A lift frame picks up a loose module, and a steel cone under the module finds its place in this piece. It alone fixes the module lengthwise.

Take the top of the frame's cross tube as z = 0. The cone's axis is the centre. Seated, the cone is a 30 mm cylinder from z = 8 down to -7, and tapers below that to 6 mm at -33. It may arrive 12 mm off centre. The tube has a 36 mm hole for it, and two M5 screws come up through the 4 mm wall, 30 to each side, and stand 4 above it. The module rests on pads elsewhere, not on this piece. Its floor has a window of 88 x 60 round it, and a plate closes that window at z = 8.

Braking puts up to 1.2 kN on it sideways. Chips fall on it. One per vehicle, 50 a year.

Only a hole in the right place is needed, so this is a flat plate: S235, 5 thick, laser-cut to 80 x 52. It stands 3 below the module's plate and 4 inside the floor's window all round, so it never carries the module's weight.

The hole is 30.4, which leaves the cylinder 0.2 a side. With the cone's 6 mm tip it catches an error of (30.4 - 6)/2 = 12.2 mm. The 1.2 kN bears on 30 × 5 mm, or 8 MPa, so mild steel will do.

The M5 threads are cut straight into the plate, 12 mm from the hole's edge, and need no nuts. The screws come from below, so no head stands in the cone's way. The plate is tumbled to take the burr off the hole, then zinc-plated. It unscrews when it is worn.

CAD program (CadQuery, mm):

```python
"""Round socket."""

import cadquery as cq

SEAT_Z = 275
CONE_D = 30
SOCKET_SIZE = (80, 52)
LIFT_Z = 241
LIFT_RAIL = (60, 30)
LIFT_SKIM = 1
LIFT_LOW = LIFT_Z - LIFT_SKIM
LIFT_TOP = LIFT_LOW + LIFT_RAIL[1]

SOCKET_SCREWS = [(-30, 0), (30, 0)]


def make_socket(slot):
    """Takes a centring cone; the slotted one leaves the cones' distance free."""
    part = (
        cq.Workplane("XY")
        .rect(*SOCKET_SIZE)
        .extrude(SEAT_Z - LIFT_TOP)
        .edges("|Z")
        .fillet(6)
    )
    seat = cq.Workplane("XY")
    if slot:
        seat = seat.slot2D(slot + CONE_D + 0.4, CONE_D + 0.4, 90)
    else:
        seat = seat.circle(CONE_D / 2 + 0.2)
    screws = cq.Workplane("XY").pushPoints(SOCKET_SCREWS).circle(5 / 2)
    return part.cut(seat.extrude(SEAT_Z - LIFT_TOP)).cut(
        screws.extrude(SEAT_Z - LIFT_TOP)
    )


result = make_socket(0)
```
